In a knitting machine the main drive belt runs through the hollow rear leg, which is open at the top. The part closes that opening between machine bed and electrical cabinet.

- Datum: u from the machine's axis along the leg, y from the leg's middle, z from the floor.
- The leg is 190 mm wide and its top lies at z 1,259. Its opening is 152 mm wide.
- M6 threads in both sides of the leg, at u 900 and 1,400, z 1,244.
- The bed's face is at u 765, the cabinet's back at u 1,520.
- A post's foot overhangs the leg at z 1,270, as far as u 840.
- The belt's upper edge runs at z 1,116, at 3.5 m/s (0.22 m a turn × 16 turns a second). No finger may reach it.
- It must come off for work on the cables above the belt.
- Lint settles on everything.
- 120 a year.

A moving belt has to be shut in from above by something removable. I use a channel of 2 mm steel DC01, laser-cut, folded twice and powder-coated.

It is 192 mm wide inside, and its flanges are 36 mm high. The leg is 190 mm wide, and as a painted casting can come out over 1 mm wider: a cover of 190 mm would jam. So this one has 1 mm of play on each side, and the screws draw the flanges in. They overlap the leg's sides by about 28 mm, so the play leaves no opening from above. Four 7 mm holes take M6 screws from the sides, clear of the overhanging post foot.

The top face is at z 1,266. That leaves 4 mm under the post's foot and about 5 mm over the leg, whose cast top therefore needs no machining.

Lengthwise the cover runs from u 772 to 1,519. The gaps are 7 mm at the bed and 1 mm at the cabinet. The belt lies 148 mm below the sheet, too deep for a finger that pokes into the 7 mm gap.

The part in build123d (millimetres):

```python
"""Belt cover. Over the rear leg, from the bed to the cabinet"""

from math import atan2, cos, degrees, pi, radians, sin
from build123d import *

LEG_HALF = 95
LEG_ROOT = 765
LEG_OUT = 1520
HOOD_TOP = 1266
HOOD_ROOT = LEG_ROOT + 7
BELT_COVER_SCREWS = [(900, 1244), (1400, 1244)]
BELT_COVER_PLAY = 1  # on each side of the leg, a painted casting
CABINET_T = 2
UP = (0, 0, 1)
OUT = (1, 0, 0)
LEFT = (0, 1, 0)
CUT = Mode.SUBTRACT
STANDING = (Align.CENTER, Align.CENTER, Align.MIN)


def polar(r, angle, aside=0):
    a = radians(angle)
    return r * cos(a) - aside * sin(a), r * sin(a) + aside * cos(a)


def aim(point, direction):
    """A place whose z axis points that way; its x axis points up if z lies level."""
    return Plane(point, x_dir=UP if abs(direction[2]) < 1e-9 else None, z_dir=direction).location


def outline(corners, plane=Plane.XY):
    """A sketch through corners (u, v) or (u, v, radius)."""
    clockwise = sum((b[0] - a[0]) * (b[1] + a[1]) for a, b in zip(corners, corners[1:] + corners[:1])) > 0
    with BuildSketch(plane) as sketch:
        Polygon(*[c[:2] for c in corners[::-1 if clockwise else 1]], align=None)
        for u, v, radius in (c for c in corners if len(c) == 3):
            fillet(sketch.vertices().sort_by_distance((u, v, 0))[0], radius)
    return sketch.sketch


def prism(corners, axis, start, end, mode=Mode.ADD):
    """Extrudes corners (y, z) along X, (x, z) along Y or (x, y) along Z."""
    plane, direction = {"X": (Plane.YZ.offset(start), OUT), "Y": (Plane.XZ.offset(-start), LEFT), "Z": (Plane.XY.offset(start), UP)}[axis]
    extrude(outline(corners, plane), end - start, dir=direction, mode=mode)


def pins(points, direction, d, length, mode=Mode.ADD):
    with Locations(*[aim(p, direction) for p in points]):
        Cylinder(d / 2, length, align=STANDING, mode=mode)


def holes(points, direction, d, depth):
    pins(points, direction, d, depth, CUT)


def folded(path, t):
    """The section of a sheet that lies to the left of a path; a corner (u, v, radius) names its inside radius if that isn't one thickness."""
    heads = [atan2(b[1] - a[1], b[0] - a[0]) for a, b in zip(path, path[1:])]
    near, far = [], []
    for (u, v, *named), before, after in zip(path, heads[:1] + heads, heads + heads[-1:]):
        bend, radius = (after - before + pi) % (2 * pi) - pi, (named or [t])[0]
        du, dv = polar(t / cos(bend / 2), degrees(before + bend / 2) + 90)
        near.append((u, v, radius + t * (bend > 0)) if abs(bend) > 1e-6 else (u, v))
        far.append((u + du, v + dv, radius + t * (bend < 0)) if abs(bend) > 1e-6 else (u + du, v + dv))
    return near + far[::-1]


def belt_cover_path():
    half, low = LEG_HALF + BELT_COVER_PLAY + CABINET_T, BELT_COVER_SCREWS[0][1] - 14
    return [(half, low), (half, HOOD_TOP), (-half, HOOD_TOP), (-half, low)]


with BuildPart() as p:
    prism(folded(belt_cover_path(), CABINET_T), "X", HOOD_ROOT, LEG_OUT - 1)
    holes([(u, -100, z) for u, z in BELT_COVER_SCREWS], LEFT, 7, 200)

result = p.part
```
